- Stands a mast on a quadrotor's deck. Four masts carry a small computer on a shelf, and protect it if the aircraft rolls over.
- Datum: the deck's upper face.
- Mast: a tube 16 mm across; its capped top is 149 mm above the deck.
- Deck: two 3.2 mm holes, 29 mm apart, with the mast midway between them. Long M3 screws go on down through the frame.
- The shelf has collars 22 mm across that slide over the masts. They must come to rest 43 mm above the deck.
- Propeller blades sweep to within 29 mm of the mast's axis.
- Load: 25 N sideways at the top.

The shelf needs a ledge at 43 mm, so the socket is simply made that tall, and its rim carries the collar. With the same 22 mm diameter as the collar, it has 2.85 mm of wall round the mast.

The height also gives a good grip: the mast is glued in over 35 mm, and stands on 8 mm of solid material. The worst moment, at the seat's floor, is 25 N × 141 mm = 3.5 N m, or about 5 MPa. PETG takes that across its layers, so the part can print upright on its foot without support.

The foot is 5 mm thick, with an ear for each M3 screw. The screw heads clear the socket by 0.75 mm, just enough for them to seat flat. A lead-in at the mouth helps the tube to start.

The model, in build123d:

```python
"""Mast socket. The deck's upper face is at z = 17 (DECK_Z), not at the origin."""

from build123d import *

SLIP = 0.15                         # on each side of what goes into a printed socket
M3_CLEAR = 3.3
LEAD_IN = 0.4
PLATE_GAP, CARBON_T = 30, 2
DECK_Z = PLATE_GAP / 2 + CARBON_T   # upper face of the top plate
ROOT_BOLT_Y = 14.5
MAST_D = 16
MAST_Z = 25
MAST_SOCKET_D = 22
MAST_SOCKET_TOP = 60
MAST_FOOT_T = 5
CUT = Mode.SUBTRACT
ON_FLOOR = (Align.CENTER, Align.CENTER, Align.MIN)


def span(half):
    return (-half, half)


def boss(d, start, end, mode=Mode.ADD):
    """A cylinder from one point to another."""
    run = Vector(end) - Vector(start)
    with Locations(Plane(origin=start, z_dir=run)):
        Cylinder(d / 2, run.length, align=ON_FLOOR, mode=mode)


def bore(d, start, end):
    boss(d, start, end, CUT)


def seat(d, mouth, floor):
    """A bore with a lead-in at its mouth."""
    bore(d, mouth, floor)
    with Locations(Plane(origin=mouth, z_dir=Vector(floor) - Vector(mouth))):
        Cone(d / 2 + LEAD_IN, d / 2, LEAD_IN, align=ON_FLOOR, mode=CUT)


with BuildPart() as socket:
    with BuildSketch(Plane.XY.offset(DECK_Z)):
        SlotCenterToCenter(2 * ROOT_BOLT_Y, 8.5, rotation=90)
        Circle(MAST_SOCKET_D / 2 + 1)
    extrude(amount=MAST_FOOT_T)
    boss(MAST_SOCKET_D, (0, 0, DECK_Z), (0, 0, MAST_SOCKET_TOP))
    seat(MAST_D + 2 * SLIP, (0, 0, MAST_SOCKET_TOP), (0, 0, MAST_Z))
    with Locations(*((0, y, DECK_Z) for y in span(ROOT_BOLT_Y))):
        Hole(M3_CLEAR / 2)

result = socket.part
```
